- Keeps a hollow ball in the barrel of a toy launcher, yet lets it in and out.
- Datum: centre of the seated ball; u back along the barrel, v up.
- Ball: 60 mm, 5 g, resting on a seat behind it. It must stay there in a 1 g stop with the barrel level.
- Sweeping arms push it in with about 0.6 N, so passing the catch should take clearly less.
- Barrel: outside radius 34.8 mm at u -8, growing to about 36.6 mm at u -21 and shrinking to 33.6 mm at u 14. A slot 2.2 mm wide runs along its top from u -21 to -9.4.
- Mounting: flat seat at v 33.6 from u 21 back, 6.1 mm wide between two cheeks, with a boss for an ST2.2 screw at u 26.
- Indoor use, flexed twice in every shot cycle.
- 30,000 a year.

The ball has to lift something by about 5 mm with very little force, many times over. A moulded acetal leaf does it in one piece, without a pivot or a separate spring.

The leaf is 6 mm wide and 1.4 mm thick, and runs forward from its seat just above the barrel. A 1.6 mm fin reaches down through the slot and ends in a nose of 3 mm radius, set 30 degrees ahead of the ball's top. The seat holds the leaf only from below, so as the nose rises, the leaf bends from the edge of the screw's head, at u 24. The free length to the nose is thus 40 mm, which gives about 0.17 N/mm.

Seated, the nose overlaps the ball by 0.4 mm. The ball presses on it 30 degrees forward of upright and 11 mm below the leaf, which bends the leaf further and lets the nose give way forward too. Square to the ball, the nose thus yields about 6 mm/N, and pushes the ball back with 0.4 / 6 x sin 30°, about 0.033 N. That is less than the ball's 0.05 N in a 1 g stop, so as drawn the catch misses this need: unless friction holds it, the ball moves about 0.4 mm off its seat, though it stays in the barrel, since it takes about 0.15 N to get past the nose. The overlap, NOSE_PRESS, must grow to 0.7 mm, which pushes back with 0.7 / 6 x sin 30°, about 0.058 N. As the ball passes, the leaf rises 4.8 mm with 0.8 N. Because the contact slopes, the push needed is only about 0.3 N. Bending at the edge of the screw's head is then 6 x 0.8 x 40 / (6 x 1.4²), about 16 MPa. Beside the screw's hole, where 3.6 mm of the width is left, it is at most 6 x 0.8 x 42 / (3.6 x 1.4²), about 29 MPa. Acetal stands both repeatedly. With 0.7 mm of overlap, the leaf rises 5 mm, and these loads and stresses grow by less than a tenth, so the push stays clearly below the arms' 0.6 N.

The part in CadQuery (millimetres):

```python
"""Ball catch. A leaf on the barrel's top. The nose of its fin presses the ball back on its seat, and lifts 5 mm to let it by, which takes 0.3 N."""

import math
import cadquery as cq

RIB_DRAFT = 0.6
SMALL_CLEAR = 2.4
BALL_D = 60
LEAF, LEAF_W, LEAF_T = ((-21, 37), (21, 33.6), (33, 33.6), (47, 30.6)), 6, 1.4  # the underside of the catch, from its tip to its tail
FIN_U, FIN_T, NOSE_R, NOSE_AT, NOSE_PRESS, CATCH_SCREW = (-20, -10), 1.6, 3, 120, 0.4, 26


def tan(degrees):
    return math.tan(math.radians(degrees))


def polar(r, degrees, center=(0, 0)):
    return center[0] + r * math.cos(math.radians(degrees)), center[1] + r * math.sin(math.radians(degrees))


(u0, v0), (u1, v1) = LEAF[:2]
nose = polar(BALL_D / 2 + NOSE_R - NOSE_PRESS, NOSE_AT)
root = [(u, v0 + (v1 - v0) * (u - u0) / (u1 - u0) + LEAF_T / 2) for u in FIN_U]

# The fin's section, true to size at the leaf's top, narrowing toward the nose
top, bottom = v0 + LEAF_T, nose[1] - 2 * NOSE_R
half_top = FIN_T / 2
half_bottom = half_top - (top - bottom) * tan(RIB_DRAFT)
section = (
    cq.Workplane("YZ", origin=(u0, 0, 0))
    .polyline([(-half_bottom, bottom), (half_bottom, bottom), (half_top, top), (-half_top, top)])
    .close()
    .extrude(-u0)
)

fin = (
    cq.Workplane("XZ")
    .moveTo(*polar(NOSE_R, 170, nose))
    .threePointArc(polar(NOSE_R, 257.5, nose), polar(NOSE_R, 345, nose))
    .lineTo(*root[1])
    .lineTo(*root[0])
    .close()
    .extrude(FIN_T, both=True)
    .intersect(section)
)

screw_hole = cq.Workplane("XY", origin=(CATCH_SCREW, 0, v1)).circle(SMALL_CLEAR / 2).extrude(LEAF_T)

result = (
    cq.Workplane("XZ")
    .polyline([*LEAF, *[(u, v + LEAF_T) for u, v in LEAF[::-1]]])
    .close()
    .extrude(LEAF_W / 2, both=True)
    .union(fin)
    .cut(screw_hole)
)
```
